This is the floor between a delivery robot's running gear and its cargo bay; 1,000 a year. Datum: the robot's centre, x sideways, y rearward.

- Below: a tub whose flanges reach from x = ±83 to ±116, with M5 nuts at x = ±105, y = 0, ±170, ±335, and M4 nuts for the hatches at x = ±105, y = ±42.5, ±127.5, ±212.5, ±297.5. Its boards, y = -330 to 330, are serviced from above.
- Springs push up at (±161, ±160) on M6 studs, 420 N at rest and 830 at most. Bump stops 30 mm across hit at (±135, ±225) with up to 800 N.
- Steering motors, 60 mm across, lift out at (152, 62) and (-152, -62).
- End covers, channels of 230 x 15, pass through at y = ±380 to ±395.
- Above: frames on M5 screws at x = ±236, y = -240, -70, 90, 250, and at (±150, -363). A 25 kg load stands on four feet at x = ±205.
- The shell's inside: x = ±272, y = -419 to 425, rounded at the front and rear corners.

Its underside gets road splash.

Everything bolts to one level, so the deck is a flat plate without bends, laser-cut from 3 mm 5052 and powder-coated against splash. It is 510 mm wide and 816 long, with its front corners cut back to follow the shell.

The bump stops hit 19 mm outside the tub's flange, but they push the plate up off it, so the lever runs to the screws at x = ±105: 800 N over 30 mm, or 24 N m. The springs sit further out, between the flange and the frames' feet, which stiffen the plate's edges.

Two openings 156 mm wide give access to the boards. A 46 mm bridge stays between them and ties the two sides together. Hatches screw on round them. A 76 mm hole over each steering motor lets it out upwards and is plugged in use. Slots of 233 x 19 mm take the end covers.

The frames and the spring studs get pressed-in nuts, since 3 mm of aluminium is too thin for M5 and M6 threads.

CAD program (CadQuery, mm):

```python
"""Deck. x and y start at the robot's centre, z at the ground."""

import cadquery as cq

BOTH = (-1, 1)
THICK = 3.04
CLEAR = {3: 3.4, 4: 4.5, 5: 5.5, 6: 6.6, 8: 9, 10: 11}
CLINCH = {4: (5.4, 7.9, 2), 5: (6.4, 8.7, 2), 6: (8.7, 11, 4)}  # shank, body, height
BEAM_X = 152
SERVO_Y = 62
SPRING_AT = (161, 160)
DECK_TOP, DECK_HALF, DECK_END = 298, 255, 408
DECK_UNDER = DECK_TOP - THICK
DECK_SCREWS = [(s * 105, y) for s in BOTH for y in (-335, -170, 0, 170, 335)]
SPRING_SEATS = [(s * SPRING_AT[0], t * SPRING_AT[1]) for s in BOTH for t in BOTH]
HATCHES = {"front": (-325, -179), "main": (-133, 325)}
HATCH_OPENING = 78
HATCH_LAP = 18
HATCH_SIDE_SCREWS = [(s * 105, 85 * (k - 3.5)) for s in BOTH for k in range(8)]
HATCH_END_SCREWS = [(s * 42, y + t * HATCH_LAP / 2) for ends in HATCHES.values() for y, t in zip(ends, BOTH) for s in BOTH]
MOTOR_PORT, MOTOR_PORT_D = (BEAM_X + 4, SERVO_Y - 4), 76  # the steering motor lifts out here
NOSE_HALF = 115
FRAME_SCREWS = [(236, y) for y in (-240, -70, 90, 250)]
FACE_FOOT_SCREWS = [(s * 150, -363) for s in BOTH]


def mirrored(points):
    return [(s * x, y) for s in BOTH for x, y in points]


def turned_round(points):
    return [(s * x, s * y) for s in BOTH for x, y in points]


def centred(x, y, w, h, r):
    """A block as thick as the deck, with round corners."""
    return (
        cq.Workplane("XY", origin=(x, y, DECK_UNDER))
        .rect(w, h)
        .extrude(THICK)
        .edges("|Z")
        .fillet(r)
    )


def hatch_opening(name):
    y0, y1 = HATCHES[name]
    return centred(0, (y0 + y1) / 2, 2 * HATCH_OPENING, y1 - y0, 6)


half = [(135, -DECK_END), (210, -385), (DECK_HALF, -335), (DECK_HALF, DECK_END)]
part = (
    cq.Workplane("XY", origin=(0, 0, DECK_UNDER))
    .polyline(half + [(-x, y) for x, y in reversed(half)])
    .close()
    .extrude(THICK)
)
part = part.edges("|Z").filter(lambda e: -400 < e.Center().y < 0).fillet(20)
part = part.edges("|Z and <Y").fillet(10)
part = part.edges("|Z and >Y").fillet(25)

for s in BOTH:
    part = part.cut(centred(0, s * 387.5, 2 * NOSE_HALF + 3, 19, 2))

part = (
    part.faces(">Z")
    .workplane(origin=(0, 0, DECK_TOP))
    .pushPoints(DECK_SCREWS)
    .hole(CLEAR[5])
    .pushPoints(mirrored(FRAME_SCREWS) + FACE_FOOT_SCREWS)
    .hole(CLINCH[5][0])
    .pushPoints(SPRING_SEATS)
    .hole(CLINCH[6][0])
    .pushPoints(HATCH_SIDE_SCREWS)
    .hole(CLEAR[4])
    .pushPoints(HATCH_END_SCREWS)
    .hole(CLINCH[4][0])
    .pushPoints(turned_round([MOTOR_PORT]))
    .hole(MOTOR_PORT_D)
)

for name in HATCHES:
    part = part.cut(hatch_opening(name))

result = part
```
